Half of the greased gearbox in a toy robot's foot. Datum: heel axle at the seam; places x, y; depths from the seam.

- Axles at 0, 0 and 58.4, 15.7: gear hubs and wheel spigots, both 5.6 mm, meet at depth 12; wheels start at 13.8. The floor is 12 mm from both axles.
- 2 mm pins, ending at 12.2: at 11, 0; 22, 0; 42.3, 3.1. Gears on them end at 10.3, 10 and 10.
- Gear radii: 8.8 at axles and first pin, 9.9 at the second, 12.7 at the third.
- Motor, 25 x 20 x 15 mm, nose 6, tail 10: axis in the seam, from the second pin at -85°, face 16 mm off, two tags behind, 6.5 mm to either side of the axis at depth 3.5.
- Other half: screw sockets, 4.6 mm wide and 1 mm deep, at 32.1, -9.9 and 13.8, -11.5; the 2.3 mm tapping screws reach depth 5.4.
- Boot: 2.8 mm pegs at 61.5, -1.6 and 9.3, -21.3, from depth 9.
- Load: 4.2 N a wheel.
- 200,000 a year.

Grease and running hubs rule out ABS, which can crack under the first and wears under the second. Nylon bears the hubs directly, so no bushes are needed. Injection moulding puts every bearing and pin seat into one tool, which fixes the gear centres.

The wall is 1.4 mm and stands at least 0.4 mm off the tips of the gears' teeth. Round the axles that makes a radius of 10.9 mm, 1.1 mm off the floor.

A collar on each axle carries a 5.8 mm bore for gear hub and wheel spigot. A wheel's 4.2 N on 1.45 mm of spigot is 0.5 MPa. The collar ends at 13.45 mm, 0.35 mm short of the wheel, because nylon swells in damp air.

Blind posts hold the pins' ends and stop the gears with 0.1 mm of play. The motor lies in beds for its nose and tail, and notches let its tags out. Two ears take the boot's pegs, and two piloted spigots the screws.

The part in CadQuery (millimetres):

```python
"""Foot case deep. Collars carry the wheels' spigots."""

import math
import cadquery as cq

RIB = 1.3
DRAFT, LEAST_DRAFT = 1.0, 0.6
SHUT_OFF = 3.0  # lean of a window's edges, along which core and cavity shut on each other
PEG_D = 3.0
PILOT_D = 1.8
BOSS_D = 4.6
SPIGOT = 1.0  # a boss enters its mate by SPIGOT


def tan(degrees):
    return math.tan(math.radians(degrees))


def polar(radius, degrees, centre=(0, 0)):
    return centre[0] + radius * math.cos(math.radians(degrees)), centre[1] + radius * math.sin(math.radians(degrees))


def bearing(a, b):
    """The direction from a to b, in degrees."""
    return math.degrees(math.atan2(b[1] - a[1], b[0] - a[0]))


def symmetric_across(points):
    """A whole outline from its half at v >= 0."""
    return [*points, *((u, -v) for u, v in points[::-1])]


def rectangle(u0, v0, u1, v1):
    return [(u0, v0), (u1, v0), (u1, v1), (u0, v1)]


def inset(points, by):
    """The outline with every side moved inward."""
    before, after = [points[-1], *points[:-1]], [*points[1:], points[0]]
    turn = math.copysign(1, sum(a[0] * b[1] - a[1] * b[0] for a, b in zip(points, after)))
    moved = []
    for p, q, r in zip(before, points, after):
        a = (cq.Vector(*q) - cq.Vector(*p)).normalized()
        b = (cq.Vector(*r) - cq.Vector(*q)).normalized()
        move = (a + b) * (turn * by / (1 + a.dot(b)))
        moved.append((q[0] - move.y, q[1] + move.x))
    return moved


def block(points, w0, w1, draft=0.0):
    """An outline at w0, drawn out to w1 and widening on the way by its draft."""
    end = inset(points, -abs(w1 - w0) * tan(draft))
    rings = [cq.Wire.makePolygon([cq.Vector(u, v, w) for u, v in ring], close=True) for ring, w in ((points, w0), (end, w1))]
    return cq.Solid.makeLoft(rings, True)


def post(at, d, w0, w1, draft=LEAST_DRAFT):
    """A round post, d across at w0 and widening toward w1 by its draft."""
    length, start, way = abs(w1 - w0), cq.Vector(*at, w0), cq.Vector(0, 0, w1 - w0)
    if draft:
        return cq.Solid.makeCone(d / 2, d / 2 + length * tan(draft), length, start, way)
    return cq.Solid.makeCylinder(d / 2, length, start, way)


def oval(a, ra, b, rb, w0, w1, draft=DRAFT):
    """Two circles and the tangents between them at w0, narrowing toward w1 by the draft."""
    way, half = bearing(a, b), math.degrees(math.acos((ra - rb) / math.dist(a, b)))

    def outline(w, sink):
        near = [polar(ra - sink, way + turn, a) for turn in (half, 180, -half)]
        far = [polar(rb - sink, way + turn, b) for turn in (-half, 0, half)]
        return (
            cq.Workplane("XY", origin=(0, 0, w))
            .moveTo(*near[0])
            .threePointArc(near[1], near[2])
            .lineTo(*far[0])
            .threePointArc(far[1], far[2])
            .close()
            .val()
        )

    return cq.Solid.makeLoft([outline(w0, 0), outline(w1, abs(w1 - w0) * tan(draft))], True)


def turned(profile, at=(0, 0)):
    """A profile of (radius, w) turned about the pull."""
    return cq.Workplane("XZ", origin=(*at, 0)).polyline(profile).close().revolve(360, (0, 0), (0, 1))


def pilot(at, w0, w1):
    """A cored hole for a tapping screw, with a lead-in at w0."""
    return turned([(0, w0 - 1), (PILOT_D / 2 + 0.3, w0 - 1), (PILOT_D / 2 + 0.3, w0), (PILOT_D / 2, w0 + 0.4), (PILOT_D / 2 - (w1 - w0) * tan(LEAST_DRAFT), w1), (0, w1)], at)


def socket(at, d, w0, w1):
    """A straight hole, with a lead-in at w0."""
    return turned([(0, w0 - 1), (d / 2 + 0.3, w0 - 1), (d / 2 + 0.3, w0), (d / 2, w0 + 0.5), (d / 2, w1), (0, w1)], at)


def rib(u0, v0, u1, v1, w0, w1):
    return block(rectangle(u0, v0, u1, v1), w0, w1, LEAST_DRAFT)


WHEEL_D, TOE_Y, HEEL_Y = 24, -31, 29.5  # both axles are driven, so that a foot keeps its grip whichever end its weight shifts to
GEARBOX_TILT = 165
AXLE = (HEEL_Y, WHEEL_D / 2)
TOE_AXLE = (TOE_Y, WHEEL_D / 2)
FOOT_MOUNTS = [(-29.5, 29.5), (26, 35)]  # where the boot's pegs enter the gear case
PIN_D = 2.0  # steel pins


def in_foot_case(point):
    """A place in the boot, as the gear case has it."""
    return polar(math.dist(AXLE, point), bearing(AXLE, point) - GEARBOX_TILT)


MODULE = 0.5
PINION_TEETH = 10
WHEEL_TEETH = 34
TRANSFER_TEETH = 48
CENTRES = MODULE * (PINION_TEETH + WHEEL_TEETH) / 2
TRANSFER_CENTRES = MODULE * (WHEEL_TEETH + TRANSFER_TEETH) / 2
FOOT_STAGES = 2  # spur stages after the crown gear
WHEEL_FACE, STEP = 2.4, 3.0  # each stage lies one step further from the motor's axis
CROWN_BACK = 4.3
MOTOR_FLATS = 15
MOTOR_LENGTH = 25
MOTOR_NOSE_D = 6
MOTOR_TAIL_D = 10
MOTOR_TAGS = [(6.5, -3.5), (-6.5, -3.5)]
MOTOR_SET_BACK = 16  # from the crown gear's pin to the motor's face
CASE_WALL = 1.4
HUB_D = 5.6
END_PLAY = 0.1
WHEEL_SPAN = 13.8
HUB_BORE = HUB_D + 0.2
WHEEL_PLAY = 0.35  # between each wheel and its collar on the nylon case, which swells in damp air
MOTOR_BOX = MOTOR_FLATS / 2 + 0.1 + CASE_WALL
MOTOR_BEND = -85  # about the crown gear's pin
CASE_SCREWS = [(MOTOR_SET_BACK - 5.3, way * 9.2) for way in (1, -1)]  # from the crown gear's pin
CASE_R = {"output": 10.9, "crown": 12.2, "transfer": 14.7}  # round the gears
FOOT_CROWN, TOE_OUTPUT = (FOOT_STAGES * CENTRES, 0), in_foot_case(TOE_AXLE)
TRANSFER = polar(TRANSFER_CENTRES, bearing(FOOT_CROWN, TOE_OUTPUT) - math.degrees(math.acos(math.dist(FOOT_CROWN, TOE_OUTPUT) / 2 / TRANSFER_CENTRES)), FOOT_CROWN)
OUTPUTS = [(0, 0), TOE_OUTPUT]
GEAR_PINS = [(CENTRES, 0), FOOT_CROWN, TRANSFER]


def level(stage):
    """Underside of the wheel of a spur stage, counted from the crown gear."""
    return CROWN_BACK + 0.3 + STEP * (stage - 1)


depth = CASE_WALL + level(FOOT_STAGES) + WHEEL_FACE + 0.5

# At the crown gear's pin, with u along the motor
motor_frame = cq.Location((*FOOT_CROWN, 0), (0, 0, 1), MOTOR_BEND)
screws = [(motor_frame * cq.Location((u, v, 0))).toTuple()[0][:2] for u, v in CASE_SCREWS]


def case_bodies(sink=0.0):
    """The gears' parts of a case half and the motor's."""
    tail, top = MOTOR_SET_BACK + MOTOR_LENGTH + CASE_WALL + 0.4, depth - sink
    trains = [((0, 0), "output", FOOT_CROWN, "crown"), (TOE_OUTPUT, "output", TRANSFER, "transfer")]
    motor = symmetric_across([(3, 13.1), (13.5, 13.1), (16.5, 11.8), (tail, 11.8)])
    return [
        *(oval(a, CASE_R[near] - sink, b, CASE_R[far] - sink, -sink, top) for a, near, b, far in trains),
        block(inset(motor, sink), -sink, MOTOR_BOX - sink, -DRAFT).moved(motor_frame),
    ]


def motor_seats():
    """Beds for the motor's nose and tail, and notches in the end wall through which its tags stand out, wires and all."""
    face, tail = MOTOR_SET_BACK, MOTOR_SET_BACK + MOTOR_LENGTH
    along = cq.Vector(1, 0, 0)
    seats = [
        cq.Solid.makeCylinder((MOTOR_NOSE_D + 0.1) / 2, 3.5, cq.Vector(face - 2.5, 0, 0), along),
        cq.Solid.makeCylinder((MOTOR_TAIL_D + 0.1) / 2, 4, cq.Vector(tail - 1, 0, 0), along),
        *(block(rectangle(tail - 0.8, v - 2.7, tail + 3, v + 2.7), 2.3 - w, 0, SHUT_OFF) for v, w in MOTOR_TAGS),
    ]
    return [seat.moved(motor_frame) for seat in seats]


# The ears for the boot's pegs, and their roots in the case
ears = [(in_foot_case(at), in_foot_case(polar(3, way, at))) for at, way in zip(FOOT_MOUNTS, (305, 170))]

case = cq.Workplane("XY").newObject(
    [*case_bodies(), *(oval(at, 3.2, root, 4.2, 0, MOTOR_BOX, LEAST_DRAFT) for at, root in ears)]
).combine()

# Cradle for the motor
webs = [rib(u - 1, v * 1.15 - 1.6, u + 1, v * 1.15 + 1.6, -1, 12) for u, v in CASE_SCREWS]  # from the screws' bosses to the wall
cradle = rib(MOTOR_SET_BACK - RIB, -13.5, MOTOR_SET_BACK - 0.2, 13.5, -1, 12)
inside = [*(web.moved(motor_frame) for web in (cradle, *webs)), *(post(at, BOSS_D, -3, 45) for at in screws)]
for room in case_bodies(CASE_WALL):
    case = case.cut(cq.Workplane(obj=room.cut(*inside)))

# Spigots, and seats for the pins above the gears
for at in screws:
    case = case.union(post(at, BOSS_D - 0.2, -SPIGOT, 0.5, 0))
top = level(FOOT_STAGES) + WHEEL_FACE
for at, gear_top in zip(GEAR_PINS, (level(1) + WHEEL_FACE + STEP + 0.3, top, top)):
    case = case.union(post(at, 3.8, gear_top + END_PLAY, depth + 1.3))

holes = [
    *(pilot(at, -SPIGOT, MOTOR_BOX - 1.1) for at in screws),
    *(post(at, PIN_D + 0.05, 0, depth + 0.4, 0) for at in GEAR_PINS),
    *motor_seats(),
    *(post(at, PEG_D - 0.2, -1, 20) for at, _ in ears),
]
for hole in holes:
    case = case.cut(hole)

for at in OUTPUTS:
    case = case.union(post(at, HUB_D + 3, WHEEL_SPAN - WHEEL_PLAY, depth - 0.5))
for at in OUTPUTS:
    case = case.cut(socket(at, HUB_BORE, depth - CASE_WALL, 20))

result = case
```
